Mixes gas with air at the inlet of a griddle burner. Datum: the downstream face of the gas hood's hexagon, on the axis; z along the flow.

- Hood: round nose 17.4 mm in diameter and 8 mm long, with a 2.6 mm gas jet for 8.8 kW. It carries this part's front end, and the burner slides off it for service.
- Burner tube: 32 mm outside, 1.5 mm wall, starting at z = 84; joined for good.
- Air shutter: a sleeve of 30.1 mm bore and 32 mm length that slides on this part. Its front edge is at z = 11 when shut and z = 26 when open.
- Shutter lock: an M4 screw at z = 39, square to the axis.
- Near the flames, so hot at the rear.
- 4,000 a year.

Stock thick-walled tube already has most of this shape. I take stainless 304, 30 mm outside with an 18 mm bore, and turn only the ends.

The bore is the throat. It fits the hood's nose with 0.3 mm all round, and its area is 48 times the jet's. From half-way along the 90 mm length it widens to 26 mm, about 5° a side, so the mixture slows without breaking away from the wall. Flame quality is to be tested.

One 16 mm drill passed straight across makes both air windows. They span z = 11 to 27, so the shutter just covers them when shut and frees all but 1 mm when open.

The 6 mm wall gives the M4 lock screw enough depth. At the rear, a spigot 28.5 mm in diameter and 8 mm long enters the burner tube, and its shoulder sets the length for welding.

The model, in CadQuery:

```python
"""Venturi. Here z = 0 is its front end, 2 mm downstream of the brief's datum."""

import cadquery as cq

BURNER_D = 32
BURNER_WALL = 1.5
VENTURI_L = 90
VENTURI_IN = 8
MIXER_D = 30
THROAT_D, THROAT_L, MOUTH_D, AIR_D, AIR_AT = 18, 45, 26, 16, 17
LOCK_D = 4
LOCK_AT = 37
VENTURI_SPIGOT = BURNER_D - 2 * BURNER_WALL - 0.5


def turned(*profile):
    """A solid of revolution about z, from (radius, z) points."""
    return cq.Workplane("XZ").polyline(profile).close().revolve(360, (0, 0), (0, 1))


r, throat, spigot, shoulder = MIXER_D / 2, THROAT_D / 2, VENTURI_SPIGOT / 2, VENTURI_L - VENTURI_IN
venturi = turned((throat, 0), (r, 0), (r, shoulder), (spigot, shoulder), (spigot, VENTURI_L), (MOUTH_D / 2, VENTURI_L), (throat, THROAT_L))

# primary air
air = cq.Workplane("YZ", origin=(0, 0, AIR_AT)).circle(AIR_D / 2).extrude(BURNER_D / 2, both=True)
# for the shutter's screw
lock = cq.Workplane("XZ", origin=(0, 0, LOCK_AT)).circle(LOCK_D / 2).extrude(BURNER_D)

result = venturi.cut(air).cut(lock)
```
